At the end of a robot's forearm, this fork holds the tilting hand and the motor that tilts it. Take the tilt axis as y and the wrist centre as zero; x points back to the forearm. The forearm's flange meets it at x 236, with a 74 mm spigot 4 long, six M6 on a 90 mm circle and a 6 mm dowel. The hand is 100 mm wide, swings ±115° and sweeps 93 mm behind the axis. Its reducer seats at y −66 (pilot 90, twelve M4 on 102), its trunnion at y 66 (pilot 68, four M5 on 81). The motor, 60 mm square and 128 long, lies along y at x 162.5, with its mounting plate on a ledge at y −74 and a belt outside that. Covers close both sides at y ±100. The load is 196 N, 277 mm from the tilt axis; the drive peaks at 136 N m. Cables pass through from the forearm, tied to a small bracket on two M4 screws in the neck. A 4 mm gauge key, laid in a slot on the fork and one on the hand, sets the tilt's zero. 800 a year.

Every kilogram out here loads the shoulder, so the fork is cast aluminium A356. Sand casting with cores gives the window, the motor tunnel and the belt room in one piece; milling from four sides finishes the seats.

The window is 108 mm wide, which leaves the hand 4 mm on each side, and it ends at x 120, 27 mm behind the hand's sweep. The prongs are 12 mm thick at the reducer and trunnion seats. Both bores are finished in line in one set-up, since the hand turns on the two together.

Behind the window the fork closes to a round neck of 106 mm. At the flange the load gives 196 × 0.513 = 100 N m, so the worst of six screws sees 4 × 100 / (6 × 0.09) = about 740 N. The drive's peak asks more: 136 / 0.277 = 491 N at the load, so 491 × 0.513 = 252 N m at the flange and about 1,870 N on that screw, still little for an M6 tightened to some 9,000 N. A flat opening through the neck passes the cables, and a boss on the trunnion's side takes their clamp.

CAD program (FreeCAD, mm):

```python
"""Wrist fork. J5 is the tilt of the hand, J6 the turn of the tool on it; the near side is the reducer's, at -y."""

import math
import FreeCAD as App
import Part
from FreeCAD import Vector

X, Y, Z = Vector(1, 0, 0), Vector(0, 1, 0), Vector(0, 0, 1)


def square_to(centre, axis):
    """The placement at centre that looks along axis."""
    x_dir = Y if abs(axis.x) > 0.5 else X
    return App.Placement(centre, App.Rotation(x_dir, axis.cross(x_dir), axis, "ZXY"))


def ring(centre, axis, pcd, count, start=0):
    """Points on a bolt circle."""
    angles = [math.radians(start + 360 * k / count) for k in range(count)]
    return [square_to(centre, axis).multVec(Vector(pcd / 2 * math.cos(t), pcd / 2 * math.sin(t), 0)) for t in angles]


def dowel_hole(centre, axis, pcd, angle, pin):
    """The reamed hole for half of the dowel that clocks a flange."""
    d, length = pin
    return ring(centre, axis, pcd, 1, angle), axis, d, length / 2 + 1, "ream"


MARK_WIDE = 4
MARK_DEEP = 1.5
PITCH = {3: 0.5, 4: 0.7, 5: 0.8, 6: 1, 8: 1.25, 10: 1.5, 12: 1.75}
STOCK = 4
DRILL_POINT = 140
CLIP_SCREW, CLIP_OFFSET = 5, 13
MEDIUM_DOWEL = (6, 16)  # diameter, length
FORK_PCD = 90
FORK_PILOT = 74
FORK_END = 236
FORK_NECK_R = 53
SPIGOT = 4
BELT_TEETH = 85
BELT_PITCH = 5
PULLEY_TEETH = 20
BELT_CENTRES = (BELT_TEETH - PULLEY_TEETH) * BELT_PITCH / 2
OVAL = [(0, 0, 75), (BELT_CENTRES, 0, 64)]
FORK_HALF, WINDOW_HALF, WINDOW_END, FORK_FLOOR, LEDGE, FORK_DRAFT = 100, 54, 120, 66, -74, 1.5
OVAL_EDGE = 6.5
OVAL_SCREWS = [(x + a * (r - OVAL_EDGE), b * (r - OVAL_EDGE)) for (x, z, r), end in zip(OVAL, (-1, 1)) for a, b in ((end, 0), (0, 1), (0, -1))]
PLATE5_SCREWS = [(u, s * 39) for u in (-22, 7) for s in (-1, 1)]
WAVE5_OD = 112
WAVE5_PCD = 102
WAVE5_PILOT = 90
TRUNNION_D = 94
TRUNNION_PCD = 81
TRUNNION_PILOT = 68
MARK5_PAD, MARK5_HALF, MARK5_SIDE = -83, 9, -66  # on the nose of the near prong
FORK_BOSS = Vector(104, 80, 30)  # for the clamp of the J6 cables
# centre, axis, diameter, depth, lead
FORK_SEATS = {
    "J5 reducer seat": (Vector(0, -FORK_FLOOR, 0), -Y, WAVE5_OD + 4, 0, 0),
    "J5 reducer bore": (Vector(0, -FORK_FLOOR, 0), -Y, WAVE5_PILOT, 14, 0.5),
    "motor ledge": (Vector(BELT_CENTRES - 7, LEDGE, 0), -Y, 103, 0, 0),
    "trunnion seat": (Vector(0, FORK_FLOOR, 0), Y, TRUNNION_D + 4, 0, 0),
    "trunnion bore": (Vector(0, FORK_FLOOR, 0), Y, TRUNNION_PILOT, 14, 0.5),
    "forearm pilot": (Vector(FORK_END, 0, 0), X, FORK_PILOT, SPIGOT + 2, 0.5),
}
# points, axis, diameter, depth, kind
FORK_HOLES = {
    "J5 reducer threads": (ring(Vector(0, -FORK_FLOOR, 0), -Y, WAVE5_PCD, 12), -Y, 4, FORK_FLOOR - WINDOW_HALF, "tap through"),
    "motor plate threads": ([Vector(BELT_CENTRES + u, LEDGE, v) for u, v in PLATE5_SCREWS], -Y, 4, 12, "tap"),
    "near cover threads": ([Vector(x, -FORK_HALF, z) for x, z in OVAL_SCREWS], -Y, 4, 13, "tap"),
    "trunnion threads": (ring(Vector(0, FORK_FLOOR, 0), Y, TRUNNION_PCD, 4, 45), Y, 5, FORK_FLOOR - WINDOW_HALF, "tap through"),
    "clip thread": ([FORK_BOSS], Y, CLIP_SCREW, 10, "tap"),
    "far cover threads": ([Vector(x, FORK_HALF, z) for x, z in OVAL_SCREWS], Y, 4, 13, "tap"),
    "forearm threads": (ring(Vector(FORK_END, 0, 0), X, FORK_PCD, 6, 30), X, 6, 13, "tap"),
    "dowel hole": dowel_hole(Vector(FORK_END, 0, 0), X, FORK_PCD, 0, MEDIUM_DOWEL),
    "anchor threads": ([Vector(FORK_END - SPIGOT - 2, y, -25) for y in (-9, 9)], X, 4, 10, "tap"),
}


def turned(*corners):
    """A solid of revolution about z, from its corners (radius, z)."""
    points = [Vector(r, 0, z) for r, z in corners]
    return Part.Face(Part.makePolygon(points + points[:1])).revolve(Vector(0, 0, 0), Z, 360)


def outline(circles, inset=0):
    """The line stretched round circles (u, v, radius), taken anticlockwise."""
    rounds = [(Vector(u, v, 0), r - inset) for u, v, r in circles]
    pairs = list(zip(rounds, rounds[1:] + rounds[:1]))
    angles = [math.atan2((b - a).y, (b - a).x) - math.acos((p - q) / (b - a).Length) for (a, p), (b, q) in pairs]

    def way(t):
        return Vector(math.cos(t), math.sin(t), 0)

    edges = []
    for k, ((a, p), (b, q)) in enumerate(pairs):
        swing = (angles[k] - angles[k - 1]) % math.tau
        start, middle, end = [a + way(angles[k - 1] + swing * f) * p for f in (0, 0.5, 1)]
        edges.append(Part.Arc(start, middle, end).toShape())
        edges.append(Part.LineSegment(end, b + way(angles[k]) * q).toShape())
    return Part.Wire(edges)


def oblong(u0, u1, v0, v1, r):
    """The corner circles of a rounded rectangle."""
    return [(u1 - r, v1 - r, r), (u0 + r, v1 - r, r), (u0 + r, v0 + r, r), (u1 - r, v0 + r, r)]


def slab(axis, circles, low, high, insets=(0, 0), edges=(0, 0)):
    """An outline drawn out along X, Y or Z from low to high; insets: for draft, edges: the radii, each at its low and high end."""
    wires = []
    for at, inset in zip((low, high), insets):
        wire = outline(circles, inset)
        wire.Placement = square_to(axis * at, -Y if axis == Y else axis)
        wires.append(wire)
    if insets[0] == insets[1]:
        solid = Part.Face(wires[0]).extrude(axis * (high - low))
    else:
        solid = Part.makeLoft(wires, True, True)
    for at, r in zip((low, high), edges):
        if r:
            solid = solid.makeFillet(r, [e for e in solid.Edges if abs(e.CenterOfMass.dot(axis) - at) < 1e-4])
    return solid


def drilling(d, depth, kind):
    """Diameter and full depth of the drill that comes before tap or reamer."""
    if kind == "ream":
        return d - 0.2, depth + 1
    return d - PITCH[d], depth + (2 * PITCH[d] if kind == "tap" else 1)


def seat_tool(centre, axis, d, depth, lead):
    """What a seat takes away."""
    r = d / 2
    mouth = [(r + lead, 0), (r, -lead)] if lead else []
    tool = turned((0, 4), (r + lead, 4), *mouth, (r, -depth), (0, -depth))
    tool.Placement = square_to(centre, axis)
    return tool


def hole_tools(points, axis, d, depth, kind):
    """What a set of holes takes away."""
    drill, drill_depth = drilling(d, depth, kind)
    tip = drill / 2 / math.tan(math.radians(DRILL_POINT / 2))
    full = depth + (2 * (d - drill) if kind == "tap through" else 0)
    if drill_depth >= full:
        core = [(drill / 2, -full), (drill / 2, -drill_depth), (0, -drill_depth - tip)]
    else:
        core = [(0, -full)]
    tools = []
    for point in points:
        tool = turned((0, 2), (d / 2, 2), (d / 2, -full), *core)
        tool.Placement = square_to(point, axis)
        tools.append(tool)
    return tools


def fork_skin():
    reach = FORK_HALF + STOCK
    draft = math.tan(math.radians(FORK_DRAFT))
    oval = slab(Y, OVAL, -reach, reach, insets=(STOCK * draft, -(reach + FORK_HALF) * draft))
    neck = Part.makeCylinder(FORK_NECK_R, FORK_END + STOCK - BELT_CENTRES)
    neck.Placement = square_to(Vector(BELT_CENTRES, 0, 0), X)
    both = oval.fuse(neck)
    # the seam of neck and oval
    seam = [e for e in both.Edges if e.BoundBox.YMin > -FORK_HALF and e.BoundBox.YMax < FORK_HALF and e.BoundBox.XMax < FORK_END]
    both = both.makeFillet(5, seam)
    half = both.common(Part.makeBox(1000, 500, 1000, Vector(-500, -500, -500)))
    skin = half.fuse(half.mirror(Vector(0, 0, 0), Y))
    return skin.fuse(slab(Y, oblong(MARK5_PAD, -70, -MARK5_HALF, MARK5_HALF, 3), MARK5_SIDE, -WINDOW_HALF, insets=(0.3, 0)))  # zero mark's pad


def fork_window():
    return slab(Z, oblong(-120, WINDOW_END, -WINDOW_HALF, WINDOW_HALF, 8), -100, 100)


def fork_room():
    floor, out, rim = FORK_FLOOR + 3, FORK_HALF + 8, 11
    room = slab(Y, OVAL, -out, -floor, insets=(rim, rim), edges=(0, 3))
    room = room.fuse(slab(Y, OVAL, floor, out, insets=(rim, rim), edges=(3, 0)))
    room = room.cut(slab(Y, oblong(WINDOW_END + 2, 240, -70, 70, 5), LEDGE - 3, -60))  # ledge for the motor plate
    room = room.cut(slab(Y, [(FORK_BOSS.x, FORK_BOSS.z + up, 9) for up in (0, CLIP_OFFSET)], 60, FORK_BOSS.y, insets=(-1, 0)))  # boss for the cable clip
    for part in (
        slab(Y, [(BELT_CENTRES + 18, 0, 34), (WINDOW_END + 13, 28, 6), (WINDOW_END + 13, -28, 6)], -90, 90),  # tunnel for the J5 motor
        slab(Y, oblong(WINDOW_END + 20, BELT_CENTRES + 35, -33, 33, 6), -90, 90),
        slab(Y, [(BELT_CENTRES + 8, -12, 42), (BELT_CENTRES + 8, 12, 42), (WINDOW_END + 18, 46, 10), (WINDOW_END + 18, -46, 10)], -58, 58, edges=(6, 6)),
        slab(X, [(-16, 0, 17), (16, 0, 17)], 200, FORK_END + 8),  # cable way
        Part.makeCylinder((WAVE5_PILOT - 6) / 2, 30, Vector(0, -80, 0), Y),
        Part.makeCylinder((TRUNNION_PILOT - 6) / 2, 30, Vector(0, 80, 0), -Y),
    ):
        room = room.fuse(part)
    return room


fork = fork_skin()
fork = fork.cut(fork_window())
fork = fork.cut(fork_room())
# Takes off all that stands beyond the machined faces
fork = fork.common(Part.makeBox(FORK_END + 200, 2 * FORK_HALF, 400, Vector(-200, -FORK_HALF, -200)))
for seat in FORK_SEATS.values():
    fork = fork.cut(seat_tool(*seat))
for holes in FORK_HOLES.values():
    fork = fork.cut(hole_tools(*holes))
# Slot for the gauge key
fork = fork.cut(slab(X, [(y, 0, MARK_WIDE / 2) for y in (MARK5_SIDE - 2, 2 - WINDOW_HALF)], MARK5_PAD - 2, MARK5_PAD + MARK_DEEP))

result = fork.removeSplitter()
Part.show(result)
```
